This shaft is the steering pivot of a robot's wheel unit, and turns endlessly. Heights are from the top face of the column that holds it, up positive.

- Column: reamed 16 mm bore, clear down to −28 mm, where a cable hole crosses it.
- Two 6202 bearings (15 mm bore) with a spacer: their inner rings stack from 3 to 34 mm and must be clamped.
- Gear: 42 to 66 mm, with a 12.2 mm D-shaped bore, flat 5.3 mm from the axis.
- Slip ring: a soft sleeve, 8.2 mm outside and 8 mm long, drives its rotor. The sleeve's lower end is at 61 mm.
- Leads of 2, 2 and 2.6 mm pass down the middle.

The worst load is 150 N sideways at the floor, 201 mm below the datum. Dry indoor use. We need four a year.

The lower bearing's middle is 209.5 mm above the floor, so the bending moment there is 150 × 209.5 = 31 N m. A 15 mm journal with a 7 mm bore for the leads has a modulus of 316 mm³ and sees 100 MPa. Stainless 303 carries that, turns well and needs no coating on its fits.

The shank is ground to 16.04 mm for a press fit and is 24 mm long, which ends it above the cable hole. A 20 mm collar, 3 mm high, stops on the column and carries the inner rings. An M14 x 1 thread takes a 7 mm nut in the 8 mm below the gear. The journal ends 0.7 mm short of the stack, so the nut clamps the rings and not the shaft's own shoulder.

The top is 12 mm across with a milled flat. Its bore widens to 8.2 mm for the last 8 mm, and that step holds the sleeve. Journal, thread and gear seat are turned in one chucking, so they run true to each other.

The model, in CadQuery:

```python
"""Spindle."""

import cadquery as cq

WHEEL_R = 95
AXLE_FLAT = 7
DECK_T = 4
DECK_Z = WHEEL_R + AXLE_FLAT
DECK_TOP = DECK_Z + DECK_T
COLUMN_H = 95
SHANK_D = 16
SHANK_L = 24
JOURNAL_D = 15
BEARING_W = 11
SPACER_T = 9
COLLAR_D = 20
COLLAR_H = 3
SEAT_DEPTH = 2 * BEARING_W + SPACER_T
NUT_D = 14
RELIEF_D = 12.4
RELIEF_W = 2
LEAD_IN = 0.5
JOURNAL_L = SEAT_DEPTH - 0.7
COLUMN_TOP = DECK_TOP + COLUMN_H
GEAR_Z = 243
GEAR_SEAT_D, GEAR_FLAT, SPINDLE_BORE, SPINDLE_TOP = 12, 5.2, 7, 270
SLEEVE_D = 8.2
SLEEVE_L = 8

PRESS = 0.04  # ground shank in a reamed bore
SPINDLE_RELIEF_Z = COLLAR_H + JOURNAL_L
SPINDLE_SEAT_Z, SPINDLE_END = GEAR_Z - COLUMN_TOP, SPINDLE_TOP - COLUMN_TOP


def spindle_outside():
    """From the top end down; z = 0 is the face that stops on the column."""
    c, seat, nut, journal, collar, shank = LEAD_IN, GEAR_SEAT_D / 2, NUT_D / 2, JOURNAL_D / 2, COLLAR_D / 2, (SHANK_D + PRESS) / 2
    relief = SPINDLE_RELIEF_Z
    return [(seat - c, SPINDLE_END), (seat, SPINDLE_END - c), (seat, SPINDLE_SEAT_Z), (nut - c, SPINDLE_SEAT_Z), (nut, SPINDLE_SEAT_Z - c),
            (nut, relief + RELIEF_W), (RELIEF_D / 2, relief + RELIEF_W), (RELIEF_D / 2, relief), (journal - c, relief), (journal, relief - c),
            (journal, COLLAR_H), (collar, COLLAR_H), (collar, 0), (shank, 0), (shank, 1 - SHANK_L), (shank - c, -SHANK_L)]


def spindle_inside():
    """From the top end down: lead-in, seat and shoulder for the slip ring's sleeve, then the cable way."""
    c, seat, way, shoulder = LEAD_IN, SLEEVE_D / 2, SPINDLE_BORE / 2, SPINDLE_END - SLEEVE_L
    return [(seat + c, SPINDLE_END), (seat, SPINDLE_END - c), (seat, shoulder), (way, shoulder), (way, -SHANK_L)]


gear_flat = cq.Workplane("XY", origin=(GEAR_FLAT, 0, SPINDLE_SEAT_Z)).box(
    NUT_D - GEAR_FLAT, NUT_D, SPINDLE_END - SPINDLE_SEAT_Z, centered=(False, True, False)
)

spindle = (
    cq.Workplane("XZ")
    .polyline(spindle_outside() + spindle_inside()[::-1])
    .close()
    .revolve(360, (0, 0, 0), (0, 1, 0))
    .cut(gear_flat)
)

result = spindle
```
